- Joins a drone's leg strut to the skid it stands on.
- Datum: the skid's axis is y; the strut comes down the z axis, at right angles. In use it leans 18° from upright.
- Both are carbon tubes, 20 mm outside. The strut ends at z 12 and has a 4.1 mm cross hole at z 28. The skid runs through, with a 3.1 mm cross hole at z 0. Both holes lie along x.
- Rubber caps of 28 mm diameter on the skid's ends must touch the ground first.
- Hard landing: 140 N, possibly all at one end of the skid, 164 mm from the strut.
- Tubes must be replaceable.
- Wet grass, grit, cleaning liquid.
- 120 a year.

The worst case is a landing on one end of the skid: 140 N × 164 mm = 23 N m to carry from one tube into the other. Two crossing sleeves do this, with a bolt against the twist. PA12 powder printing makes both in one piece, and 120 a year do not pay for a mould with crossing cores.

The bores are 20.3 mm, so the tubes slide in. The upright sleeve is 25.4 mm outside; without help from the strut its wall sees 24 MPa, about half of what the nylon bears. The skid's sleeve is 46 mm long and 26 mm across, so it stays 1 mm above the ground when the caps touch.

The strut stands on a floor at z 12, so the landing's push along it does not go through the bolts. The twist does: as the strut leans 18°, a landing on one end turns the tee about it with 23 N m × sin 18° = 7 N m, which a round bore cannot hold. The M4 bolt takes this as 317 N on each side of the sleeve, 22.4 mm apart, and presses on 4 × 2.15 mm of nylon with 37 MPa, about three quarters of what it bears. An M4 bolt crosses the strut and an M3 the skid, each through a small boss with flat seats for head and nut. Taking them out frees the tubes, the skid once a cap is pulled off.

The model, in build123d:

```python
"""Skid tee. The strut comes down the z axis, the skid lies along y."""

from math import radians, tan
from build123d import *

CLEAR = {3: 3.4, 4: 4.5}
LEAD_IN = 0.5
NYLON_FIT = 0.3
LEG_D = 20
STRUT_FOOT = 12
TEE_BOLT = 28
TEE_D = 26
TEE_H = 40
TEE_L = 46
TEE_GRIP, SKID_GRIP = 24.6, 25.6
X, Y, Z = Vector(1, 0, 0), Vector(0, 1, 0), Vector(0, 0, 1)
UP = (Align.CENTER, Align.CENTER, Align.MIN)
CUT = Mode.SUBTRACT


def aim(at, direction):
    """A place whose z axis points in that direction."""
    return Plane(Vector(at), z_dir=Vector(direction)).location


def boss(spots, direction, d, height, mode=Mode.ADD):
    """Round bosses that rise from the spots in that direction."""
    with Locations(*[aim(p, direction) for p in spots]):
        Cylinder(d / 2, height, align=UP, mode=mode)


def hole(spots, direction, d, depth, lead=0, point=0):
    """Holes from the spots in that direction, with a lead-in chamfer and a drill point of that angle."""
    boss(spots, direction, d, depth, CUT)
    if lead:
        with Locations(*[aim(p, direction) for p in spots]):
            Cone(d / 2 + lead, d / 2, lead, align=UP, mode=CUT)
    if point:
        with Locations(*[aim(Vector(p) + Vector(direction) * depth, direction) for p in spots]):
            Cone(d / 2, 0, d / 2 / tan(radians(point / 2)), align=UP, mode=CUT)


def outline(points, plane=Plane.XY, r=0):
    with BuildSketch(plane) as sketch:
        Polygon(*points, align=None)
        if r:
            fillet(sketch.vertices(), r)
    return sketch.sketch


def spun(profile, place=Location(), mode=Mode.ADD):
    """A revolved profile of (radius, height) about the z axis of that place."""
    revolve(outline(profile, Plane(place * Plane.XZ.location)), Axis(place), mode=mode)


with BuildPart() as part:
    r = TEE_D / 2
    spun([(0, -TEE_L / 2), (r - 1.2, -TEE_L / 2), (r, 6 - TEE_L / 2), (r, TEE_L / 2 - 6), (r - 1.2, TEE_L / 2), (0, TEE_L / 2)], aim((0, 0, 0), Y))
    spun([(0, 0), (r - 0.3, 0), (r - 0.3, TEE_H - 1), (r - 1.3, TEE_H), (0, TEE_H)])
    for z, grip, d in ((TEE_BOLT, TEE_GRIP, 4), (0, SKID_GRIP, 3)):
        boss([(-r, 0, z)], X, 2 * d + 1, TEE_D)
        hole([(-r, 0, z)], X, CLEAR[d], TEE_D)
        for s in (1, -1):
            hole([(s * grip / 2, 0, z)], X * s, 2 * d + 2, 2)
    for s in (1, -1):
        hole([(0, s * TEE_L / 2, 0)], Y * -s, LEG_D + NYLON_FIT, TEE_L / 2, LEAD_IN)
    hole([(0, 0, TEE_H)], -Z, LEG_D + NYLON_FIT, TEE_H - STRUT_FOOT, LEAD_IN)

result = part.part
```
